- Closes the crank end of a pedal body, holds a bush and a seal round the spindle, and is the inner pivot of a swinging cage.
- Positions run from the body's end face toward the crank.
- Body: M14 x 1 internal thread, from 2 to 12.5 mm inside the face; 20 mm across at the face.
- Cage hub: 18.3 mm bore, from 3.6 to 10 mm. The collar is fitted through it, and a loose plastic sleeve 10.1 mm long runs between them.
- Bush 12 x 14 x 8 mm, centred 9.5 mm out; lip seal 12 x 16 x 3 mm on its crank side.
- The spindle inside is up to 10.4 mm thick at the face and 12 mm at the bush. The crank's face is at 24.8 mm.
- Load: 550 N across the bush.
- Water, mud, salt; removable for service.
- 50,000 a year.

Everything here is round about one axis, and bush, seal and thread must run true to each other, so I turn it from 6061-T6 bar and anodise it against salt.

The 16 mm tube leaves 1 mm of wall round the bush and room for the sleeve inside the hub. It seats on the body's end, outside the M14 thread. There the 550 N, 9.5 mm out, bends the threaded part with 5.2 N m. With an 11 mm bore that is about 57 MPa, well inside the alloy's 275.

The head is 21 mm across, more than the hub's bore, so it shuts the sleeve in with 0.8 mm of end play. It also holds the seal. Ten flutes, 1 mm deep, give a splined tool its grip and still leave 1.5 mm round the seal. They take the shape of a 4 mm cutter. Both seats have lead-ins, because bush and seal are pressed in.

CAD program (FreeCAD, mm):

```python
"""Collar, drawn along y toward the crank; the body's end face is at y = 29.5 (BODY_IN)."""

import FreeCAD as App
import Part
from FreeCAD import Vector

BODY_IN = 29.5
BUSH_Y = 35
JOURNAL_D = 12
BUSH_D = 14
SEAL_D, SEAL_W = 16, 3
END_THREAD = 14
END_PITCH = 1
BORE_D = 11
COLLAR_Y, COLLAR_D, COLLAR_CHAMFER, SPLINES, FLUTE_D, FLUTE_DEPTH = (40.4, 46.2), 21, 0.5, 10, 4, 1
TUBE_D = 16
COLLAR_THREAD_Y = (20, BODY_IN - 1.5 * END_PITCH)
NOSE_D, NOSE_Y, SEAL_Y = 12.6, COLLAR_THREAD_Y[0] - 0.7, COLLAR_Y[1] - SEAL_W
COLLAR_EDGE = [(NOSE_D / 2, NOSE_Y), (END_THREAD / 2, COLLAR_THREAD_Y[0]), (END_THREAD / 2, BODY_IN), (TUBE_D / 2, BODY_IN),
               (TUBE_D / 2, COLLAR_Y[0]), (COLLAR_D / 2, COLLAR_Y[0]), (COLLAR_D / 2, COLLAR_Y[1] - COLLAR_CHAMFER),
               (COLLAR_D / 2 - COLLAR_CHAMFER, COLLAR_Y[1])]
COLLAR_BORE = [(SEAL_D / 2 + 0.2, COLLAR_Y[1]), (SEAL_D / 2, COLLAR_Y[1] - 0.5), (SEAL_D / 2, SEAL_Y), (BUSH_D / 2 + 0.2, SEAL_Y),
               (BUSH_D / 2, SEAL_Y - 0.5), (BUSH_D / 2, BUSH_Y), (JOURNAL_D / 2 + 0.4, BUSH_Y), (BORE_D / 2, BODY_IN)]  # seats with lead-ins

ORIGIN, Y_AXIS = Vector(0, 0, 0), Vector(0, 1, 0)

points = [Vector(x, y, 0) for x, y in [*COLLAR_EDGE, *COLLAR_BORE, (BORE_D / 2, NOSE_Y)]]
profile = Part.Face(Part.makePolygon(points + points[:1]))
collar = profile.revolve(ORIGIN, Y_AXIS, 360)

flute = Part.makeCylinder(
    FLUTE_D / 2,
    COLLAR_Y[1] - COLLAR_Y[0],
    Vector(COLLAR_D / 2 - FLUTE_DEPTH + FLUTE_D / 2, COLLAR_Y[0], 0),
    Y_AXIS,
)
flutes = [flute.rotated(ORIGIN, Y_AXIS, i * 360 / SPLINES) for i in range(SPLINES)]

result = collar.cut(flutes)
Part.show(result)
```
